A robot's drive box hangs under a vacuum chamber from this tubular piece. Inside it is vacuum, outside is room air. Heights are from its lower face, on the common axis.

- Below: a flat plate with six M5 screws coming up on a 126 mm circle. A bellows foot, 118 mm across, stands 4 mm above that plate. An O-ring in its top face, 112 mm mean diameter, must be pressed by this part.
- Above, at 96 mm: the chamber tub's flat underside, with a 112 mm centring bore 3.5 mm deep. Six M5 screws come down on a 120.5 mm circle from the vacuum side. This joint must seal too.
- Bellows 99 mm across move inside over the full height and need 3 mm clear all round.
- Hanging load: up to 30 kg.
- Outside diameter up to 150 mm.
- 100 needed a year.

Hollow 304 bar suits this part: it is turned without a weld that could leak, then drilled and tapped on the mill and polished.

The 108 mm bore leaves 4.5 mm round the bellows. With a 116 mm body the wall is 4 mm, and air pressure stresses it by only 0.1 × 58 / 4 = 1.5 MPa.

The two flanges differ for a reason. The upper screws sit in vacuum, so their threads must be blind. A 16.5 mm flange takes 9 mm of thread and still leaves about 4 mm under the drill point. An O-ring groove for a 129 x 2 ring lies outside those screws, and a 3 mm spigot centres the tub. The lower screws are in air, outside the bellows' O-ring, so 8.5 mm tapped right through is enough. A 4 mm recess there takes the bellows foot and presses its O-ring.

Both flanges are 138 mm across, which leaves 2 mm of land outside the groove.

CAD program (FreeCAD, mm):

```python
"""Neck."""

import math
import FreeCAD as App
import Part
from FreeCAD import Vector

PITCH = {2: 0.4, 2.5: 0.45, 3: 0.5, 4: 0.7, 5: 0.8, 6: 1, 8: 1.25}
LOOSE = 0.2
LEAD_IN, EDGE = 0.5, 0.3
DRILL_POINT = 140
NECK_D, NECK_FLANGE_D, NECK_H, NECK_FOOT, NECK_HEAD = 116, 138, 96, 8.5, 16.5
NECK_FOOT_R, NECK_SCREWS, NECK_BLEND = 63, 6, 1
NECK_BORE, NECK_HEAD_R, NECK_SPIGOT_D, NECK_SPIGOT, NECK_RING = 108, 60.25, 112, 3, 129
GROOVE_W, GROOVE_DEPTH = 2.65, 1.5  # for a cord of 2
BELLOWS_FOOT_D = 118
BELLOWS_FOOT = 6
BELLOWS_SUNK = 2


def polar(r, angle):
    return r * math.cos(math.radians(angle)), r * math.sin(math.radians(angle))


def circle_of(r, count, start=0):
    return [polar(r, start + k * 360 / count) for k in range(count)]


NECK_FOOT_SCREWS, NECK_HEAD_SCREWS = circle_of(NECK_FOOT_R, NECK_SCREWS), circle_of(NECK_HEAD_R, NECK_SCREWS)


def point_of(d):
    return d / 2 / math.tan(math.radians(DRILL_POINT / 2))


def turned(outline):
    face = Part.Face(Part.makePolygon(outline + outline[:1]))
    return face.revolve(Vector(0, 0, 0), Vector(0, 0, 1), 360)


def tapped(d, depth):
    """A blind thread, drilled three pitches deeper."""
    core, end = d - PITCH[d], depth + 3 * PITCH[d]
    steps = [(0, 0), (d, 0), (d, depth), (core, depth), (core, end), (0, end + point_of(core))]
    return turned([Vector(w / 2, 0, -z) for w, z in steps])


def section(points):
    """The half section of a turned piece from (diameter, height) or (diameter, height, chamfer)."""
    at, outline = [Vector(p[0] / 2, 0, p[1]) for p in points], []
    for k, p in enumerate(points):
        sides = (at[k - 1], at[(k + 1) % len(at)])
        outline += [at[k] + (side - at[k]).normalize() * p[2] for side in sides] if len(p) > 2 else [at[k]]
    return outline


def face_groove(ring, z):
    """For an O-ring of that bore and a cord of 2."""
    base = Vector(0, 0, z - GROOVE_DEPTH)
    outer = Part.makeCylinder(ring / 2 + 1 + GROOVE_W / 2, GROOVE_DEPTH, base)
    return outer.cut(Part.makeCylinder(ring / 2 + 1 - GROOVE_W / 2, GROOVE_DEPTH, base))


head = NECK_H - NECK_HEAD
recess = BELLOWS_FOOT - BELLOWS_SUNK
spigot, top = NECK_SPIGOT_D - LOOSE, NECK_H + NECK_SPIGOT
neck = turned(section([
    (BELLOWS_FOOT_D, 0, LEAD_IN), (NECK_FLANGE_D, 0, LEAD_IN), (NECK_FLANGE_D, NECK_FOOT, LEAD_IN), (NECK_D, NECK_FOOT), (NECK_D, head),
    (NECK_FLANGE_D, head, LEAD_IN), (NECK_FLANGE_D, NECK_H, EDGE), (spigot, NECK_H), (spigot, top, LEAD_IN), (NECK_BORE, top, EDGE),
    (NECK_BORE, recess, EDGE), (BELLOWS_FOOT_D, recess)]))
neck = neck.makeFillet(NECK_BLEND, [
    e for e in neck.Edges if isinstance(e.Curve, Part.Circle) and abs(2 * e.Curve.Radius - NECK_D) < 0.01])
neck = neck.cut(face_groove(NECK_RING, NECK_H))
for x, y in NECK_FOOT_SCREWS:
    neck = neck.cut(Part.makeCylinder(5 / 2, NECK_FOOT, Vector(x, y, 0)))
for x, y in NECK_HEAD_SCREWS:
    neck = neck.cut(tapped(5, 9).translated(Vector(x, y, NECK_H)))

result = neck
Part.show(result)
```
